Two hubs of a 0.2 mm spring sheet have to be pressed up against two carriage legs, and the part that does it is also the stage's lower stop. Datum: centre of the part's upper face, z up. The hubs are 5 mm wide and run from y ±7.4 to ±12.5. The legs have M1.6 threads at (0, ±9.5), and the cap screws come from below. The part moves with the legs, 0.11 mm up and 0.12 mm down, where it must land flat on a floor at z -1.12 with up to 25 N. The floor has 3.6 mm through holes at (0, ±9.5), which take the screw heads. A fixed foot, 3.6 x 6 mm with its long side in y, stands through the centre. From z -0.6 upward it flares in x into the arms, with a radius of 1 mm. Above it, arms 6 mm wide stay 0.2 mm over the datum out to x ±4.5 and come lower beyond. The hubs must not twist when the screws are tightened. It works in vacuum, bare. 500 a year.

Two separate washers would turn with their screws and twist the thin hubs. A single bar, 5 x 25 mm, can't turn, since each screw holds it against the other.

The fixed foot stands in the way at the centre, so the bar splits there into two rails 1.5 mm wide that pass round it with 0.6 mm of clearance beside its straight part. At the flare the rails' upper inner edges come within 0.27 mm of it, and within 0.17 mm when the part is 0.11 mm up, so they still clear. The rails reach x ±3.9, inside the zone where the arms leave room.

The floor is 1.12 mm below the upper face and the stop must act at 0.12 mm, so the bar is 1 mm thick. That height sets the stop gap directly. The outline is laser cut from aluminium 7075 sheet, and both faces are then lapped to hold the thickness within 0.005 mm. Plain 1.8 mm clearance holes take the screws.

CAD program (build123d, mm):

```python
"""Leaf clamp. One bar under both legs, so that neither screw can turn it; two rails lead round the fixed foot.

The origin is the centre of the lower face, z up; the brief's datum, the upper face, is at z = 1."""

from build123d import *

EDGE = 0.2
CLEAR = 1.8
KEEL_W = 5
KEEL_L = 25
LEG_PITCH = 19
AMP_W = 6
PAD_L = 3.6
CLAMP_T = 1
RAIL_W = 1.5
RAIL_GAP = 0.6
LEGS = [(0, -LEG_PITCH / 2), (0, LEG_PITCH / 2)]

eye = (PAD_L + 2 * RAIL_GAP, AMP_W + 2 * RAIL_GAP)
with BuildPart() as clamp:
    with BuildSketch():
        RectangleRounded(KEEL_W, KEEL_L, EDGE)
        RectangleRounded(eye[0] + 2 * RAIL_W, eye[1] + 2 * RAIL_W, RAIL_GAP)
        RectangleRounded(*eye, RAIL_GAP, mode=Mode.SUBTRACT)
    extrude(amount=CLAMP_T)
    with Locations(*LEGS):
        Hole(CLEAR / 2)

result = clamp.part
```
